In a servo's gear train this wheel passes 27 N m at stall to the pinion it sits on. It is driven by a 12-tooth pinion of module 0.6 and shift +0.45, 19.6 mm away. The pinion that carries it has a shoulder at z = 0; above that stand its own 15 teeth of module 0.9 and shift +0.35, cut 0.02 mm thin for backlash, turned down to 13.6 mm and 2.2 mm high, and then a plain 11.74 mm spigot up to z = 13.3. Another gear turns 0.5 mm below the shoulder, a fixed shim lies at z = 13.5, and a 16 mm shaft passes 26.1 mm from the axis. The gears run in grease and turn both ways; 1,000 wheels are needed a year.

A 13 mm face fills the height between shoulder and shim, and the narrow driving pinion needs it: 27 N m at a 15.9 mm pitch radius is 1.7 kN on the teeth, or about 2,100 MPa on the flanks. That calls for 16MnCr5, hobbed, carburised and ground in the bore.

With 53 teeth, the standard centres are 19.5 mm. A shift of -0.28 against the pinion's +0.45 opens them to 19.6 mm.

The 11.7 mm bore is 0.04 mm tight on the spigot. I estimate that it holds 47 N m as drawn but only 19 N m at the loose end of the tolerance, which is less than the load. So the lower 2.4 mm is broached as a 15-point star that fits over the pinion's stub teeth, with 0.04 mm of play. The broach runs out in a groove of 14.6 x 1.1 mm, since the bore above is narrower than the star.

The model, in FreeCAD:

```python
"""Third wheel."""

import math

import FreeCAD as App
import Part
from FreeCAD import Vector


class Gear:
    def __init__(self, module, teeth, shift, backlash):
        self.module = module
        self.teeth = teeth
        self.shift = shift
        self.backlash = backlash


PRESSURE_ANGLE = 20
WHEEL_3 = Gear(0.6, 53, -0.28, 0.03)
PINION_4 = Gear(0.9, 15, 0.35, 0.02)
FACE_3 = 13
LEAD_IN, FINE_LEAD_IN = 0.3, 0.2


def tip_d(gear):
    return gear.module * (gear.teeth + 2 + 2 * gear.shift)


def root_d(gear):
    return gear.module * (gear.teeth - 2.5 + 2 * gear.shift)


HUB_3_BORE = 11.7
STUB_D, STUB_L, STUB_CLEAR, KEY_PLAY, KEY_RECESS_D, CHIP_GROOVE_D, CHIP_GROOVE_W = 13.6, 2.2, 0.2, 0.04, 12.3, 14.6, 1.1


def flank(gear, radii, play=0):
    """(radius, angle from the tooth's middle) along an involute flank; radial under the base circle."""
    pitch_r, alpha = gear.module * gear.teeth / 2, math.radians(PRESSURE_ANGLE)
    thickness = gear.module * (math.pi / 2 + 2 * gear.shift * math.tan(alpha)) - gear.backlash + play
    rolls = [math.acos(min(1, pitch_r * math.cos(alpha) / r)) for r in radii]
    return [(r, thickness / 2 / pitch_r + math.tan(alpha) - alpha - math.tan(a) + a) for r, a in zip(radii, rolls)]


def polar(r, angle):
    return Vector(r * math.cos(angle), r * math.sin(angle), 0)


def spline(points):
    curve = Part.BSplineCurve()
    curve.interpolate(points)
    return curve.toShape()


def tooth_gap(gear):
    """The gap beside a tooth on +x"""
    root, tip, pitch = root_d(gear) / 2, tip_d(gear) / 2, 2 * math.pi / gear.teeth
    side = flank(gear, [root + (tip + 0.05 - root) * (k / 5) ** 1.5 for k in range(6)])
    foot, head = side[0][1], side[-1][1]
    outside = Part.makePolygon([polar(tip + 0.05, head), polar(tip + gear.module, pitch / 2), polar(tip + 0.05, pitch - head)])
    bottom = Part.Arc(polar(root, foot), polar(root, pitch / 2), polar(root, pitch - foot)).toShape()
    return Part.Face(Part.Wire([
        spline([polar(r, a) for r, a in side]),
        *outside.Edges,
        spline([polar(r, pitch - a) for r, a in side]),
        bottom,
    ]))


def tooth_gaps(gear):
    gap = tooth_gap(gear)
    return [gap.rotated(Vector(0, 0, 0), Vector(0, 0, 1), 360 * k / gear.teeth) for k in range(gear.teeth)]


def key_outline():
    """The broached star in the third wheel that takes the fourth pinion's stub teeth."""
    inner, outer = KEY_RECESS_D / 2 - 0.1, (STUB_D + STUB_CLEAR) / 2
    side = flank(PINION_4, [inner + (outer - inner) * k / 3 for k in range(4)], KEY_PLAY)
    tooth = [(r, -a) for r, a in side] + side[::-1]
    return [polar(r, a + 2 * math.pi * k / PINION_4.teeth) for k in range(PINION_4.teeth) for r, a in tooth]


def turned(profile):
    """The half section, as (diameter, z), of a round piece."""
    points = [Vector(d / 2, 0, z) for d, z in profile]
    return Part.Face(Part.makePolygon(points + points[:1]))


def bore_profile(d, length, lead=LEAD_IN):
    """A through bore with a lead-in at both ends, from the top down."""
    return [(d + 2 * lead, length), (d, length - lead), (d, lead), (d + 2 * lead, 0)]


def rim_profile(d, z0, z1, lead=LEAD_IN):
    """An outside diameter with both edges broken, from the bottom up."""
    return [(d - 2 * lead, z0), (d, z0 + lead), (d, z1 - lead), (d - 2 * lead, z1)]


def plain_gear(gear, outside, inside):
    """A turned and bored blank, with teeth wherever it is larger than their roots."""
    length = outside[-1][1]
    blank = turned(outside + inside).revolve(Vector(0, 0, 0), Vector(0, 0, 1), 360)
    return blank.cut([gap.extrude(Vector(0, 0, length)) for gap in tooth_gaps(gear)])


def third_wheel_profiles():
    keys = STUB_L + STUB_CLEAR
    return (rim_profile(tip_d(WHEEL_3), 0, FACE_3),
            [*bore_profile(HUB_3_BORE, FACE_3)[:2], (HUB_3_BORE, keys + CHIP_GROOVE_W), (CHIP_GROOVE_D, keys + CHIP_GROOVE_W), (CHIP_GROOVE_D, keys),
             (KEY_RECESS_D, keys), (KEY_RECESS_D, FINE_LEAD_IN), (KEY_RECESS_D + 2 * FINE_LEAD_IN, 0)])


wheel = plain_gear(WHEEL_3, *third_wheel_profiles())
outline = key_outline()
star = Part.Face(Part.makePolygon(outline + outline[:1]))
wheel = wheel.cut(star.extrude(Vector(0, 0, STUB_L + STUB_CLEAR)))

result = wheel
Part.show(result)
```
